Inside a motor-mounted inverter, wires at 750 V DC arch up under an earthed aluminium lid. Something must line the lid above them.

Positions are in millimetres behind the motor's mounting face, and sideways from its centre line.

- Live terminals lie at (133, −27), (105, −27) and (113, 0).
- The wires' centres rise to 4 mm below the lid's ceiling.
- The ceiling's flat runs from 99.4 back to a recess that starts at 150, and is 95 wide.
- The lining must stay in place when the lid is lifted off and turned over.
- Dry, sealed space, warm from the electronics.
- 3,000 a year.

With only 4 mm from wire centre to earthed metal, a displaced wire could touch the lid. A solid film removes that risk without using up the gap. PET, 0.25 mm thick, withstands several kilovolts and stays flat.

It is cut from self-adhesive sheet on a steel-rule die, so it stays on the lid and needs no holes.

The sheet runs from 101 to 146 mm back and is 90 mm wide. That covers all three terminals, with 4 mm to spare in front of the foremost and 13 mm behind the rearmost. It stops 4 mm short of the recess and keeps at least 1.6 mm from the edges of the flat, so it never has to climb a corner radius. Its own corners are rounded at 3 mm, since sharp ones lift first.

The model, in FreeCAD:

```python
"""Insulating sheet. Lines the lid above the bus and motor terminals."""

import FreeCAD as App
import Part
from FreeCAD import Vector

LINER = 0.25
FILM_X = (-146, -101)
FILM_W = 90


def plan(back, front, width, corner_r):
    """A rectangle from back to front, centred across, with rounded corners."""
    r = corner_r
    k = r * (1 - 0.5 ** 0.5)
    y = width / 2
    edges = [
        Part.LineSegment(Vector(back + r, -y, 0), Vector(front - r, -y, 0)),
        Part.Arc(Vector(front - r, -y, 0), Vector(front - k, -y + k, 0), Vector(front, -y + r, 0)),
        Part.LineSegment(Vector(front, -y + r, 0), Vector(front, y - r, 0)),
        Part.Arc(Vector(front, y - r, 0), Vector(front - k, y - k, 0), Vector(front - r, y, 0)),
        Part.LineSegment(Vector(front - r, y, 0), Vector(back + r, y, 0)),
        Part.Arc(Vector(back + r, y, 0), Vector(back + k, y - k, 0), Vector(back, y - r, 0)),
        Part.LineSegment(Vector(back, y - r, 0), Vector(back, -y + r, 0)),
        Part.Arc(Vector(back, -y + r, 0), Vector(back + k, -y + k, 0), Vector(back + r, -y, 0)),
    ]
    return Part.Face(Part.Wire([e.toShape() for e in edges]))


sheet = plan(*FILM_X, FILM_W, 3).extrude(Vector(0, 0, LINER))

result = sheet
Part.show(result)
```
